On a small racing quadcopter, this piece holds one motor out from the body. Distances run inward from the motor's axis.

- Motor: sits on top with four M3 screws on a 16 mm circle, at 45 degrees to the piece's length. Its bell is 28.5 mm across. A spinning screw head, 3.8 mm wide, reaches 0.3 mm below the motor's face on the axis.
- Body: two flat plates grip the piece from 83.5 mm inward. M3 screws pass at 92.4 and 114 mm, and a spare M3 passage is needed at 99.9 mm. Four of these pieces meet at 90 degrees round the screw at 114 mm.
- Three motor leads, 1.8 mm thick, are taped along the top.
- Load: 12 N upward and 0.15 N m about the motor's axis. The motor may rise 0.5 mm at most.
- Every gram counts. Outdoor use, frequent crashes.
- 12,000 a year.

Stiffness with little mass decides this piece. I rout it from 6 mm aluminium 7075-T6 plate. The neck narrows to 8.8 mm, and six pockets 5.5 mm wide and 5 mm deep turn most of the length into a channel with a 1 mm floor. Ribs 2 mm wide between the five neck pockets tie the walls together. The stress peaks near the neck at about 30 MPa, and the motor rises 12 x 83.5³ / (3 x 71,000 x 100) = 0.33 mm.

The pocket corners have a 1.6 mm radius, so a 3 mm cutter gets round them. The root ends in a right-angled point, 0.05 mm back from each mitre line, and is notched for the shared screw. Holes of 3.1 mm on the two clamping screws hold the angle closely. The pad widens to 22 mm round the motor screws, with a 7 mm hole for the spinning screw head. The tip runs 26 mm past the axis, so it takes a knock before the bell does. A 0.45 mm chamfer keeps the upper edge from cutting the tape.

The part in build123d (millimetres):

```python
"""Arm. Its root is mitred against both neighbours and notched for the centre screw; the origin is the motor's axis."""

import math
from build123d import *

DIAGONAL = 228
MOTOR_R = DIAGONAL / 2
ARM_T = 6
M3_HOLE = 3.2
ROOT_HOLE = 3.1  # close on the five screws that set the arms' angle
STACK, SMALL_STACK = 30.5, 20  # the two standard hole squares of flight boards
ARM_CHAMFER, MITRE_GAP, ROOT_HALF = 0.45, 0.05, 6.5
POCKET_W, POCKET_DEEP, POCKET_CORNER, POCKET_RIB = 5.5, 5, 1.6, 2
ROOT_POCKET, NECK_POCKETS = (-109.5, -103), (-88, -10, 5)  # from and to along the arm, count
MOTOR_HOLES, SHAFT_HOLE = 16, 7  # standard motor mount: 4 x M3 on a 16 circle
ARM_HALF = [(-94, 6.5, 30), (-56, 3.3, 350), (-15, 6.3, 10), (-6.8, 11.6, 4), (0, 7.6, 4), (7, 11.6, 4), (28.5, 0, 2.3)]


def outline(corners):
    """A face through corners (x, y, radius)."""
    rounds = []
    for before, (x, y, r), after in zip(corners[-1:] + corners[:-1], corners, corners[1:] + corners[:1]):
        at = Vector(x, y)
        a, b = (Vector(*before[:2]) - at).normalized(), (Vector(*after[:2]) - at).normalized()
        half = math.radians(a.get_angle(b)) / 2
        reach = r / math.tan(half)
        rounds.append((at + a * reach, at + (a + b).normalized() * (r / math.sin(half) - r), at + b * reach) if r else (at, None, at))
    edges = []
    for (start, middle, end), following in zip(rounds, rounds[1:] + rounds[:1]):
        edges += [Edge.make_three_point_arc(start, middle, end)] if middle else []
        edges += [Edge.make_line(end, following[0])]
    face = Face(Wire(edges))
    return face if face.normal_at().Z > 0 else -face


def flipped(corners, sx=-1, sy=1):
    return [(sx * x, sy * y, r) for x, y, r in corners]


def whole(half):
    """Both sides of a half outline on +x; an end on the axis with no radius is no corner."""
    return [c for c in half if c[0] or c[2]] + [c for c in flipped(half[::-1]) if c[0]]


def whole_along(half):
    """Both sides of a half outline on +y."""
    return [(x, y, r) for y, x, r in whole([(y, x, r) for x, y, r in half])]


def square(side):
    return [(sx * side / 2, sy * side / 2) for sy in (-1, 1) for sx in (1, -1)]


MOTOR_SCREWS = square(MOTOR_HOLES / math.sqrt(2))


def arm_outline():
    mitre = MITRE_GAP * math.sqrt(2)
    root = [(mitre - MOTOR_R, 0, 0), (mitre + ROOT_HALF - MOTOR_R, ROOT_HALF, 0.5)]
    return outline(root[:1] + whole_along(root[1:] + ARM_HALF))


def arm_pockets():
    start, end, count = NECK_POCKETS
    pitch = (end - start + POCKET_RIB) / count
    spans = [ROOT_POCKET, *[(start + k * pitch, start + (k + 1) * pitch - POCKET_RIB) for k in range(count)]]
    return [outline(whole_along([(u, POCKET_W / 2, POCKET_CORNER) for u in span])) for span in spans]


with BuildPart() as arm:
    extrude(arm_outline(), amount=ARM_T)
    chamfer(arm.edges().group_by(Axis.Z)[-1], ARM_CHAMFER)
    with Locations((-MOTOR_R, 0), (STACK / math.sqrt(2) - MOTOR_R, 0)):
        Hole(ROOT_HOLE / 2)
    with Locations((SMALL_STACK / math.sqrt(2) - MOTOR_R, 0), *MOTOR_SCREWS):
        Hole(M3_HOLE / 2)
    Hole(SHAFT_HOLE / 2)
    with BuildSketch(Plane.XY.offset(ARM_T)):
        add(arm_pockets())
    extrude(amount=-POCKET_DEEP, mode=Mode.SUBTRACT)

result = arm.part
```
